A router's carriages each clamp six wheel axles between two plates astride a rail. This is the plate on the lead screw's side, 6,000 a year.

Datum: carriage middle; x along the rail, y across.
- Its rail-side face lies 14 mm from the screw's axis.
- M5 axle screws enter from outside at x 0 and ±50, y ±51.05.
- The nut's block has M5 threads at x ±20, y 0, and pushes up to 400 N along x.
- Stop posts, 12 mm across with 0.5 mm chamfers at their ends, have their axes at y 14, and 22 mm from the screw's axis measured square to the plate. Their faces are 524 mm apart on the longest axis, where travel must be 404 mm.
- A cable bracket lies flat outside, partly over two axle screws, with 4.5 mm holes at (0, 41) and (−41, 41).
- Two limit switches: first M3 holes at (±55.65, −33.6), second at (±45.35, −11.4). Their lever tips, 50 mm from the first hole, need about 1 mm of setting.

Travel settles the length: 524 − 404 = 120 mm. A height of 126 mm leaves 12 mm of metal outside the axle line.

The posts begin 16 mm from the screw's axis and this plate begins at 14. At 6 mm thick it overlaps them by 4 mm, so a 400 N stall lands on about 26 mm² and gives 15 MPa. A 3 mm plate would catch them by only 1 mm.

The same 6 mm takes the countersinks for eight M5 heads and leaves about 3 mm beneath them. Flush heads let the bracket lie flat.

The blank is laser-cut from 6061-T6. All holes are then made in one mill set-up, because the axle pattern must agree with the opposite plate. A 41 mm grid of nine M4 threads serves the bracket. The first switch holes are tapped M3 and the second are 4.5 mm wide, which lets the lever tip move about 1.5 mm each way. Corners are rounded to 8 mm, and the plate is anodised.

CAD program (CadQuery, mm):

```python
"""Inner plate."""

import cadquery as cq

SLOT_MOUTH = 8.8
RAIL_H = 80
SINK_D = 11.2  # ISO 10642 M5
NUT_BLOCK_SCREWS = 40
PLATE_L = 120
PLATE_H = 126
PLATE_T = 6
PLATE_R = 8
PLATE_GRID = 41
WHEEL_D = 25
WHEEL_CROWN = 6
PRELOAD = 0.05  # by which the eccentrics press each wheel into its slot
AXLE_PITCH, AXLE_V = 50, RAIL_H / 2 + (WHEEL_D + WHEEL_CROWN - SLOT_MOUTH) / 2 - PRELOAD
AXLES = [(w * AXLE_PITCH, v * AXLE_V) for v in (-1, 1) for w in (-1, 0, 1)]
AXLE_BORE = 5.1
SWITCH_PIVOT = (-11.1, 5.15)
LEVER_HINGE = (-11.5, 8.2)
LEVER_L = 50
LEVER_TIP, LEVER_PRESSED = LEVER_HINGE[0] + LEVER_L, 9.5  # 15.1 high when free, 9.2 when it bottoms, and at least 2.8 from its trip to there
SWITCH_SET_HOLE = 4.5  # each switch swings about its first screw, and is locked by the second to trip 2 ahead of the hard stop
POST_V = 14
SWITCH_W, SWITCH_V = PLATE_L / 2 - LEVER_PRESSED, POST_V + 2 - LEVER_TIP  # on an inner plate; the lever's tip meets the post
SWITCH_PIVOTS, SWITCH_SETS = ([(w * (SWITCH_W + end * SWITCH_PIVOT[1]), SWITCH_V + end * SWITCH_PIVOT[0]) for w in (-1, 1)] for end in (1, -1))
GRID = [(w * PLATE_GRID, v * PLATE_GRID) for w in (-1, 0, 1) for v in (-1, 0, 1)]


def carriage_blank():
    """x runs along the rail; the face away from the rail is z = 0."""
    return cq.Workplane("XY").rect(PLATE_L, PLATE_H).extrude(-PLATE_T).edges("|Z").fillet(PLATE_R)


result = (
    carriage_blank()
    .pushPoints([*AXLES, (-NUT_BLOCK_SCREWS / 2, 0), (NUT_BLOCK_SCREWS / 2, 0)])
    .cskHole(AXLE_BORE, SINK_D, 90)
    .pushPoints(GRID)
    .hole(4)
    .pushPoints(SWITCH_PIVOTS)
    .hole(3)
    .pushPoints(SWITCH_SETS)
    .hole(SWITCH_SET_HOLE)
)
```
